Sixteen trial solar cells, each 20 mm square and brittle, fly as one bonded patch of 160 by 40 by 1 mm, and this part holds the patch on the outside of a spinning satellite. From the tray's centre, the panel below offers M3 threads at (87, 18), (87, -18) and (-87, 0) and a 4 mm lead hole at (60, 0); the next tray's centre is 57 mm away across the width. The face stands 0.54 m from the spin axis at 200 rpm, so everything is pulled outward at 24 g, in vacuum and full sun. Eight are needed a year.

Brittle cells need a bed that stays flat, so I rout the tray from solid 6061-T6 plate, 184 by 52 mm and 8 mm high. With its patch it weighs about 0.18 kg and pulls outward with 43 N, half of it on the single screw at one end. Between the screws it bows by roughly 0.03 mm.

A pocket of 162 by 42 mm, 1 mm deep, locates the patch with 1 mm to spare all round and leaves its face flush with the rim. A 4 mm hole in the floor takes the leads straight down into the panel.

At each end the block is cut down to an ear 9 mm long and 2 mm thick, so short screws hold it and their heads stay below the cells and cast no shadow. Two screws at one end and one at the other make three points, which can't twist the tray on an uneven panel. The 52 mm width leaves 5 mm to the next tray.

The model, in FreeCAD:

```python
"""Short tray."""

import FreeCAD as App
import Part
from FreeCAD import Vector

CLEAR = {2: 2.4, 2.5: 2.9, 3: 3.4, 4: 4.5, 5: 5.5, 6: 6.6, 8: 9, 10: 11, 12: 13.5}
LEAD_D = 4
CELL = 20
SHORT_TRAY = (184, 52, 8)
SHORT_ROWS = 8
SHORT_TRAY_SCREWS, TRAY_EAR = [(87, 18), (87, -18), (-87, 0)], (10, 2)
PATCH_T, PATCH_LEAD_X = 1, 60


def rounded_block(length, width, height, radius, z=0):
    """A block centred on the z axis, standing at height z, with rounded upright edges."""
    block = Part.makeBox(length, width, height, Vector(-length / 2, -width / 2, z))
    upright = [e for e in block.Edges if abs(e.tangentAt(e.FirstParameter).z) > 0.9]
    return block.makeFillet(radius, upright)


def holes(points, z, d, depth):
    """Round holes that go down from height z at each point."""
    return [Part.makeCylinder(d / 2, depth, Vector(x, y, z - depth)) for x, y in points]


def patch_tray(size, rows):
    """A block with a shallow pocket for two columns of test cells."""
    tray = rounded_block(*size, 2)
    pocket = rounded_block(rows * CELL + 2, 2 * CELL + 2, PATCH_T, 2, size[2] - PATCH_T)
    return tray.cut([pocket] + holes([(PATCH_LEAD_X, 0)], size[2], LEAD_D, size[2]))


tray = patch_tray(SHORT_TRAY, SHORT_ROWS)
for side in (-1, 1):
    x = side * (SHORT_TRAY[0] - TRAY_EAR[0] + 1) / 2
    corner = Vector(x - (TRAY_EAR[0] - 1) / 2, -SHORT_TRAY[1] / 2, TRAY_EAR[1])
    tray = tray.cut(Part.makeBox(TRAY_EAR[0] - 1, SHORT_TRAY[1], SHORT_TRAY[2], corner))
tray = tray.cut(holes(SHORT_TRAY_SCREWS, TRAY_EAR[1], CLEAR[3], TRAY_EAR[1]))

result = tray.removeSplitter()
Part.show(result)
```
